Please design the planet gear for a toy's display gearing. Each toy has three, so 300,000 a year.

Heights are from the floor of the fixed ring gear, z = 0.
- Sun: 9 teeth, module 0.8, 20°, thinned by 0.14 mm.
- Fixed ring: 39 internal teeth, z = 0 to 2.9, with its tooth roots at 16.6 mm radius.
- Pin: 9.6 mm from the sun's axis, 3.0 mm diameter from z = 1.3 up to the carrier's boss at z = 3.1. The boss is 5.2 mm across.
- Pin head, underneath: 4.9 mm diameter, z = 0.3 to 1.3. A stub of up to 0.5 mm may be left on its edge.

The planet rolls at about 60 rpm without grease. Each mesh carries up to 0.3 N. A little backlash does no harm, but binding would stop a motor this weak.

The sun and ring leave room for (39 − 9) / 2 = 15 teeth. Free running matters more than accuracy, so the teeth are thinned by 0.14 mm and cut short at 0.9 module. Their tips then clear the roots of both sun and ring by 0.28 mm.

The gear is 2.6 mm thick. Resting on the pin's head, it still has 1.3 − 1.2 = 0.1 mm of room above the floor. A recess underneath, 6.2 mm across and 1.2 mm deep, takes the pin's head. That leaves 0.65 mm round the head, more than its stub needs. The remaining 1.4 mm web has 0.4 mm of end play between head and boss. The bore is 3.2 mm, 0.2 mm over the pin.

With 0.3 N on a tooth and about 60 rpm, moulded ABS is strong enough and wears slowly. At least 1.9 mm of material remains between the recess and the tooth roots.

The part in CadQuery (millimetres):

```python
"""Planet. z = 0 is its underside, which lies 0.3 mm above the ring's floor when the end play is shared equally."""

import math
import cadquery as cq

PLAY = 0.2  # the bore's running fit on the pin
COARSE = 0.8
PLANET_TEETH = 15
PLANET_W = 2.6
PLANET_PIN_D = 3
PLANET_RECESS_D = 6.2  # clears the stub of the gate on the rim of the pin's head
LEAD = 0.2


def polar(radius, angle):
    return (radius * math.cos(math.radians(angle)), radius * math.sin(math.radians(angle)))


def gear(teeth, module, thinner=0.1, addendum=1, dedendum=1.25):
    """Outline of a 20 degree involute gear, with a tooth on +x; thinner is the tooth's share of the backlash."""
    pitch, pressure = module * teeth / 2, math.radians(20)
    base, tip, root = pitch * math.cos(pressure), pitch + module * addendum, pitch - module * dedendum

    def half(r):
        roll = math.acos(base / max(r, base))
        return math.degrees((math.pi / 2 - thinner / module) / teeth + math.tan(pressure) - pressure - math.tan(roll) + roll)

    flank = [base, (base + tip) / 2, tip]
    step = 360 / teeth
    outline = cq.Workplane("XY").moveTo(*polar(root, half(root) - step))
    for a in (k * step for k in range(teeth)):
        rising, falling = [polar(r, a - half(r)) for r in flank], [polar(r, a + half(r)) for r in flank[::-1]]
        outline = (
            outline.lineTo(*polar(root, a - half(root)))
            .lineTo(*rising[0])
            .threePointArc(rising[1], rising[2])
            .lineTo(*falling[0])
            .threePointArc(falling[1], falling[2])
            .lineTo(*polar(root, a + half(root)))
        )
    return outline.close()


planet = (
    gear(PLANET_TEETH, COARSE, thinner=0.14, addendum=0.9)
    .extrude(PLANET_W)
    .faces("<Z")
    .workplane(origin=(0, 0, 0))
    .hole(PLANET_RECESS_D, 1.2)
    .faces(">Z")
    .workplane(origin=(0, 0, PLANET_W))
    .cskHole(PLANET_PIN_D + PLAY, PLANET_PIN_D + PLAY + 2 * LEAD, 90)
)

result = planet
```
